This plate is the floor of a quadcopter's body and carries the battery tray; 100 are needed a year, for dry outdoor use. From the body's centre, with the nose at -x, it takes M3 screws for standoffs at (±117, ±42) and (±35.5, ±53), tray posts at (±80, ±46), wall screws at (±115.5, ±19), (4.5, 55) and (-4.5, -55), and a power board on the axes at 31.8 mm; M2.5 board posts stand at (-77 ±29, ±24.5) and (73 ±21, ±40). On each diagonal an arm block needs two M3 screws 113 mm out and 12.5 mm to each side, an M2.5 between them, and two 3 mm dowels at 106.5 mm, also 12.5 mm to each side; leg sockets begin at 119.5 mm. A hard landing pulls each rear tray post down with about 200 N, cooling air must leave downward, and two 5 mm battery leads lie along the centreline.

The pull at the tray posts decides the material. I estimate 200 MPa there in a hard landing: phenolic sheet, at about 130, would crack, while G10 bears about 340. The plate is routed from 2 mm sheet in one outline, 247 mm long and 126 mm across the waist. Its diagonal edges stop 119 mm from the centre, just short of the leg sockets.

Four windows of 34 by 22 mm let the air out. They leave a 16 mm strip along the centreline for the two leads, and 14.3 mm of laminate between each window and its post hole. A fifth window, 38 mm square, opens under the power board. The windows' corners have a 5 mm radius, which suits a router and spreads stress. Screw holes are 3.4 and 2.9 mm for easy assembly; the dowel holes are 3.1 mm, because they aim the arms.

The model, in build123d:

```python
"""Bottom plate."""

import math
from build123d import *

PLATE_T = 2
BODY_X, WAIST_Y, LOBE_R, LOBE_W = 123.5, 63, 119, 39
PLATE_CORNER, WINDOW_CORNER = 2, 5
CORNER_POST, WAIST_POST = (117, 42), (35.5, 53)
LOBE_SCREW_R, LOBE_SCREW_Y = 113, 12.5
DECK_WINDOW_AT, DECK_WINDOW = (76, 19), (34, 22)  # cooling air leaves here; the battery leads lie on the strip between them
POWER_WINDOW = (38, 38)  # under the power board
M3_HOLE = 3.4
M25_HOLE = 2.9
ARM_ANGLES = (45, 135, 225, 315)
DOWEL_R = 106.5
DOWEL_HOLE = 3.1
END_WALL_SCREW, SIDE_WALL_SCREW = (115.5, 19), (4.5, 55)  # they draw each wall down on the bottom plate
TRAY_POST = (80, 46)
POWER_HOLES = 45
MODEM_X = 73
MODEM_HOLES = (42, 80)
COMPUTER_X = -77
COMPUTER_HOLES = (58, 49)
ROOT2 = math.sqrt(2)


def four(x, y):
    return [(x, y), (-x, y), (-x, -y), (x, -y)]


def grid(size):
    return four(size[0] / 2, size[1] / 2)


def polar(r, angle, across=0):
    a = math.radians(angle)
    return r * math.cos(a) - across * math.sin(a), r * math.sin(a) + across * math.cos(a)


FRAME_POSTS = four(*CORNER_POST) + four(*WAIST_POST)
LOBE_SCREWS = [polar(LOBE_SCREW_R, a, side * LOBE_SCREW_Y) for a in ARM_ANGLES for side in (1, -1)]
LOBE_DOWELS = [polar(DOWEL_R, a, side * LOBE_SCREW_Y) for a in ARM_ANGLES for side in (1, -1)]
LOBE_PINS = [polar(LOBE_SCREW_R, a) for a in ARM_ANGLES]
POWER_SCREWS = [polar(POWER_HOLES / ROOT2, a) for a in (0, 90, 180, 270)]
BOARD_POSTS = [(COMPUTER_X + x, y) for x, y in grid(COMPUTER_HOLES)] + [(MODEM_X + x, y) for x, y in grid(MODEM_HOLES)]
WALL_SCREWS = four(*END_WALL_SCREW) + [SIDE_WALL_SCREW, (-SIDE_WALL_SCREW[0], -SIDE_WALL_SCREW[1])]
BODY_HOLES = [(M3_HOLE, FRAME_POSTS + LOBE_SCREWS), (M25_HOLE, LOBE_PINS)]
BOTTOM_HOLES = BODY_HOLES + [(M3_HOLE, POWER_SCREWS + four(*TRAY_POST) + WALL_SCREWS), (M25_HOLE, BOARD_POSTS), (DOWEL_HOLE, LOBE_DOWELS)]
BOTTOM_WINDOWS = [(DECK_WINDOW, four(*DECK_WINDOW_AT)), (POWER_WINDOW, [(0, 0)])]


def body_outline(inset=0):
    """An octagon with a notch in each side, which leaves a lobe for each arm."""
    x, y, r, t = BODY_X - inset, WAIST_Y - inset, LOBE_R - inset, LOBE_W / 2 - inset
    quarter = [(x, r * ROOT2 - x), polar(r, 45, t), (y - t * ROOT2, y)]
    half = quarter + [(-u, v) for u, v in reversed(quarter)]
    with BuildSketch() as outline:
        Polygon(*half, *[(-u, -v) for u, v in half], align=None)
    return outline.sketch


def body_plate_outline(windows):
    with BuildSketch() as outline:
        add(body_outline())
        fillet(outline.vertices(), PLATE_CORNER)
        for size, places in windows:
            with Locations(*places):
                RectangleRounded(*size, WINDOW_CORNER, mode=Mode.SUBTRACT)
    return outline.sketch


outline = body_plate_outline(BOTTOM_WINDOWS)
holes = BOTTOM_HOLES

with BuildPart() as plate:
    extrude(outline, amount=PLATE_T, dir=(0, 0, 1))
    for d, places in holes:
        with Locations(*places):
            Hole(d / 2)

result = plate.part
```
